The boom of our welding manipulator is a steel tube, 160 mm high and 80 mm wide, with 8 mm walls and 12 mm outer corner radii. Its rear end is open. Welding cables enter there, low down, through a rubber grommet that fills the inside from 72 to 15 mm below mid-height. Please close the rest of the opening, up to the top, against flux dust and stray hands.

The end face is sawn square. A clamp inside the tube holds the cables, so your part carries no load apart from knocks as the tail swings through the bay. It never has to come off, because the cables are fitted through the lower opening. We need one per machine, 30 a year.

A flat plate on the end face is enough, since nothing pulls on it and it never comes off. It is laser cut from 5 mm S235, which welds directly to the steel tube.

- **Width 76 mm, top edge 78 mm above mid-height.** The plate stays 2 mm inside the tube's outline at the sides and top. That step gives a fillet weld somewhere to lie, and the bead does not stand out past the boom. The plate still laps 6 mm of the 8 mm wall.
- **Lower edge 15 mm below mid-height.** It ends level with the grommet's top, so the cables keep their whole opening and next to no gap is left between the two.
- **Corner radius 10 mm.** At the top, this follows the tube's 12 mm corners at the same 2 mm distance.

The model, in CadQuery:

```python
"""Tail cap. The welding cables leave under it."""

import cadquery as cq

BOOM_H = 160
BOOM_W = 80
BOOM_R = 12
TAIL_MOUTH_Z = -15

THICKNESS = 5
width = BOOM_W - 4
top = BOOM_H / 2 - 2

result = (
    cq.Workplane("YZ")
    .center(0, (TAIL_MOUTH_Z + top) / 2)
    .rect(width, top - TAIL_MOUTH_Z)
    .extrude(-THICKNESS)
    .edges("|X")
    .fillet(BOOM_R - 2)
)
```
